- Swings a belt idler against the back of a treadmill's drive belt, to take up slack.
- Datum: the pivot axis; distances run forward and up from it.
- Pivot: a shoulder screw with a 12 mm shoulder, 10 mm long, of which a washer takes 4.8 mm. The arm must stay free to turn.
- Idler: a 40 mm pulley on an M8 stud, 50 mm forward and 25.5 down. It should press down with about 100 N.
- A tension spring is hooked to a fixed post 90 mm forward and 45.5 down. It pulls about 60 N at 70 mm between hooks.
- A frame tube's top is 55 mm below the pivot. The arm must stay above it when it drops 5° as the belt stretches.
- 30,000 a year.

60 N of spring has to become 100 N at the idler, so the spring needs the longer lever. I put its hole 90 mm forward, straight above the post, against 50 mm for the idler: 60 x 90 / 50 = 108 N. At 25.5 mm above the pivot it is 71 mm from the post's hole, which suits the spring's 70 mm between hooks.

The arm is blanked from 4.76 mm mild steel. With the washer that leaves 0.44 mm of the shoulder free, enough to turn and too little to wobble much.

The shape follows the three holes: a broad body from the 12.2 mm pivot hole down round the 8.2 mm stud hole, and a narrow finger up to the spring. The lower edge is 45 mm below the pivot. After a 5 degree drop it is about 49, still 6 above the tube. The spring's 5 mm hole is drilled. The arm is tumbled, so that no burr cuts the hook, and zinc plated.

The part in FreeCAD (millimetres):

```python
"""Idler arm."""

import FreeCAD as App
import Part
from FreeCAD import Vector

PLATE = 4.76
IDLER = (1505, 154.5)
IDLER_PIVOT = (1455, 180)
SPRING_Y = 1545
SPRING_HOLES = (-45.5, 25.5)
IDLER_ARM = PLATE, [(-15, -11, 12), (46, -46, 12), (66, -40, 12), (68, 18, 6), (100, 18, 4), (100, 35, 6), (66, 35, 15), (-15, 14, 14)], [
    (0, 0, 12.2), (IDLER[0] - IDLER_PIVOT[0], IDLER[1] - IDLER_PIVOT[1], 8.2), (SPRING_Y - IDLER_PIVOT[0], SPRING_HOLES[1], 5)]


def outline(thickness, corners):
    """A plate through corners (u, v) or (u, v, radius)."""
    points = [Vector(c[0], c[1], 0) for c in corners]
    plate = Part.Face(Part.makePolygon(points + points[:1])).extrude(Vector(0, 0, thickness))
    for u, v, *radius in corners:
        if radius:
            middle = Vector(u, v, thickness / 2)
            corner = min(plate.Edges, key=lambda e: e.CenterOfMass.distanceToPoint(middle))
            plate = plate.makeFillet(radius[0], [corner])
    return plate


def stamping(thickness, corners, holes):
    part = outline(thickness, corners)
    for x, y, d in holes:
        part = part.cut(Part.makeCylinder(d / 2, thickness, Vector(x, y, 0)))
    return part


result = stamping(*IDLER_ARM)
Part.show(result)
```
